At each end of a transformer's outer winding a margin has to be filled, so that the clamping force reaches the copper evenly. The winding is 16 mm thick and sits on a glass tube of 196 × 200 mm with 43.5 mm corner radii, which stands 20 mm beyond the winding's end; from the middle of the coil, two blocks 30 mm wide press on the front side at ±40 mm and two on the back, with about 800 N each. One insulated lead, 7.6 mm thick, leaves the winding endwise through this margin, 12 mm left of the middle of the front side and halfway through the winding's thickness. The place is hot and must insulate; 1800 a year.

The collar continues the winding: the same 196 × 200 mm bore and 16 mm thickness, and 20 mm high, so its end is flush with the tube. The blocks then bear on one level face. If a single collar took a block's full 800 N on 30 × 16 mm, the pressure would be 1.7 MPa, little for glass and resin, and the collar spreads it before it reaches the copper.

It is built up from glass tape beside the layers of the winding, on the same tube. A loose ring would need its own mandrel and a close fit; this one fits by the way it is made.

The tape is laid round the lead, which leaves an 11 mm passage 12 mm off the middle. That gives the 7.6 mm lead room for its binding and keeps 2.5 mm of collar on either side. The passage lies between the blocks, so nothing presses on the lead. Varnish finishes it.

The part in OpenSCAD (millimetres):

```openscad
// Primary collar.

$fn = 192;

LIMB = 110;
STACK = 114;
COLLAR = 20;
WEDGE_T = 2;
FORMER_T = 3;
BUILD = 16;
DUCT = 20;
BARRIER_T = 2;
LEAD_X = 12;
SECONDARY_AT = WEDGE_T + FORMER_T;  // each layer's distance from the limb
DUCT_AT = SECONDARY_AT + BUILD;
PRIMARY_AT = DUCT_AT + DUCT + BARRIER_T;
PRIMARY_LEAD = [-LEAD_X, -STACK / 2 - PRIMARY_AT - BUILD / 2];
eps = 0.01;

module rounded_rectangle(length, width, corner) {
    offset(r = corner)
        square([length - 2 * corner, width - 2 * corner], center = true);
}

// A band of even width round an opening of length x width.
module frame(length, width, band, thickness, corner) {
    linear_extrude(height = thickness)
        difference() {
            rounded_rectangle(length + 2 * band, width + 2 * band, corner + band);
            rounded_rectangle(length, width, corner);
        }
}

// One layer of a coil, at this distance from the limb.
module layer(distance, thickness, height) {
    frame(LIMB + 2 * distance, STACK + 2 * distance, thickness, height, distance + 0.5);
}

difference() {
    layer(PRIMARY_AT, BUILD, COLLAR);
    translate([PRIMARY_LEAD[0], PRIMARY_LEAD[1], -eps])
        cylinder(r = 5.5, h = COLLAR + 2 * eps);
}
```
